We need 900 a year of the block that holds a belt's return wheel and stops the saddle at the end of its travel.

Datum: z = 0 on the rail seat, x toward the saddle, y = 0 on the belt's centreline.

- **Wheel:** 25 mm diameter, centred at x = -2, on a core from z 0 to 15. It must shift 3 mm in all for tensioning.
- **Axle:** a 25 mm M5 button screw from above, clamping the core. Its nut is a slide under the wheel.
- **Slide:** its upright spans x -21 to -15.5 and is drawn back by an M3 screw at z 4.5.
- **Seat threads:** M5 at x -3, y ±25.
- **Buffers:** two, 10 x 12 mm with 8 mm M4 studs, at y ±34, z 17.5; tips at x = 18. They squeeze about 4 mm.

Loads are 418 N of belt pull and a 2.2 J impact. The saddle must never touch the wheel. Room: y ±40, back to x = -30, up to z = 23.

One piece has to resist the belt, carry the buffers and guard the wheel, so I mill it from a 6061 block, 79 mm wide and 22 mm high.

A tunnel 27 mm wide and 15 mm high leaves 1 mm at each side of the wheel. The 7 mm roof has an 8.5 x 5.5 mm slot, which gives the M5 axle 3.5 mm of travel, its 3 mm and 0.5 mm of play. A pocket for the head leaves 4.5 mm of roof to clamp against.

The draw screw passes a 6 mm back wall, counterbored halfway. If it alone holds the belt, its stress is 418 / 5.03 = 83 MPa, so tension does not depend on the axle's grip.

The buffers screw into a face at x = 6, which puts their tips at 18. Between them a nose reaches x = 13. The saddle would meet it after 5 mm of squeeze, while the wheel's rim, even fully forward, ends at x = 12.25.

The model, in FreeCAD:

```python
"""Idler block. A screw through its back wall draws the idler; the axle screw then clamps it to the roof."""

import math

import FreeCAD as App
import Part
from FreeCAD import Vector

PITCH = {3: 0.5, 4: 0.7, 5: 0.8, 6: 1.0, 8: 1.25}  # ISO coarse threads
CLEAR = {3: 3.4, 4: 4.5, 5: 5.5, 6: 6.6, 8: 9.0}
SINK = {3: 6.0, 4: 7.5, 5: 9.0}  # counterbores for cap screws


def grid(xs, ys):
    return [(x, y) for x in xs for y in ys]


def pair(v, middle=0):
    return (middle - v, middle + v)


IDLER_H = 15
END_HALF, END_H, END_FACE, NOSE_X, NOSE_HALF, TUNNEL_HALF, END_SCREWS, END_GRIP = 39.5, 22, 6, 13, 18, 13.5, grid((-3,), pair(25)), 14.5
IDLER_BACK = -29.5
IDLER_WALL = 6
IDLER_X = -2
AXLE_SEAT = 19.5
TAKE_UP, DRAW_Z, DRAW_SINK = 3, 4.5, 3  # the idler's travel: one tooth of the belt, and its stretch
BUFFER_STUD = 8
BUFFERS = grid(pair(34), (17.5,))
DOWN = Vector(0, 0, -1)
LEFT = Vector(-1, 0, 0)
RIGHT = Vector(1, 0, 0)


def outline(*corners):
    """A polygon; a corner's third number is its radius."""
    points = [Vector(c[0], c[1], 0) for c in corners]
    turns = []  # where each corner begins, its middle, and where it ends
    for i, p in enumerate(points):
        radius = corners[i][2] if len(corners[i]) > 2 else 0
        if not radius:
            turns.append((p, p, p))
            continue
        u = (points[i - 1] - p).normalize()
        v = (points[(i + 1) % len(points)] - p).normalize()
        half = u.getAngle(v) / 2
        reach = radius / math.tan(half)
        middle = p + (u + v).normalize() * (radius / math.sin(half) - radius)
        turns.append((p + u * reach, middle, p + v * reach))
    edges = []
    for i, (start, middle, end) in enumerate(turns):
        edges.append(Part.LineSegment(turns[i - 1][2], start).toShape())
        if len(corners[i]) > 2 and corners[i][2]:
            edges.append(Part.Arc(start, middle, end).toShape())
    return Part.Face(Part.Wire(edges))


def rect(x0, x1, y0, y1, radius=0):
    return outline((x0, y0, radius), (x1, y0, radius), (x1, y1, radius), (x0, y1, radius))


def slot(x, y, w, h):
    """A slot along x, w long overall."""
    r = h / 2
    x0, x1 = x - w / 2 + r, x + w / 2 - r
    return Part.Face(Part.Wire([
        Part.LineSegment(Vector(x0, y - r, 0), Vector(x1, y - r, 0)).toShape(),
        Part.Arc(Vector(x1, y - r, 0), Vector(x1 + r, y, 0), Vector(x1, y + r, 0)).toShape(),
        Part.LineSegment(Vector(x1, y + r, 0), Vector(x0, y + r, 0)).toShape(),
        Part.Arc(Vector(x0, y + r, 0), Vector(x0 - r, y, 0), Vector(x0, y - r, 0)).toShape(),
    ]))


def along_z(face, z0, z1):
    return face.translated(Vector(0, 0, z0)).extrude(Vector(0, 0, z1 - z0))


def at_z(points, z):
    return [Vector(x, y, z) for x, y in points]


def at_x(points, x):
    return [Vector(x, y, z) for y, z in points]


def drill(body, points, way, d, depth):
    for p in points:
        body = body.cut(Part.makeCylinder(d / 2, depth, p, way))
    return body


def tap(body, points, way, size, depth):
    """A blind thread, drilled three pitches deeper."""
    body = drill(body, points, way, size, depth)
    return drill(body, points, way, size - PITCH[size], depth + 3 * PITCH[size])


def counterbore(body, points, way, size, depth, sink):
    body = drill(body, points, way, CLEAR[size], depth)
    return drill(body, points, way, SINK[size], sink)


def tunnel(back):
    """The room for a wheel and its belt, open toward the saddle."""
    return rect(back, NOSE_X + 10, -TUNNEL_HALF, TUNNEL_HALF, 4.5)


def end_block(back, tunnel_back):
    """It bridges a wheel and carries two buffers; its nose keeps the saddle off the wheel."""
    half = [(back, END_HALF, 2), (END_FACE, END_HALF), (END_FACE, NOSE_HALF, 4.5), (NOSE_X, NOSE_HALF, 1)]
    body = along_z(outline(*half, *[(x, -y, *r) for x, y, *r in half[::-1]]), 0, END_H)
    body = body.cut(along_z(tunnel(tunnel_back), 0, IDLER_H))
    body = counterbore(body, at_z(END_SCREWS, END_H), DOWN, 5, END_H, END_H - END_GRIP)
    return tap(body, at_x(BUFFERS, END_FACE), LEFT, 4, BUFFER_STUD + 1)


part = end_block(IDLER_BACK, IDLER_BACK + IDLER_WALL)
part = part.cut(along_z(slot(IDLER_X, 0, 10.5 + TAKE_UP, 10.5), AXLE_SEAT, END_H))
part = part.cut(along_z(slot(IDLER_X, 0, CLEAR[5] + TAKE_UP, CLEAR[5]), IDLER_H, END_H))
part = counterbore(part, [Vector(IDLER_BACK, 0, DRAW_Z)], RIGHT, 3, IDLER_WALL, DRAW_SINK)

result = part.removeSplitter()
Part.show(result)
```
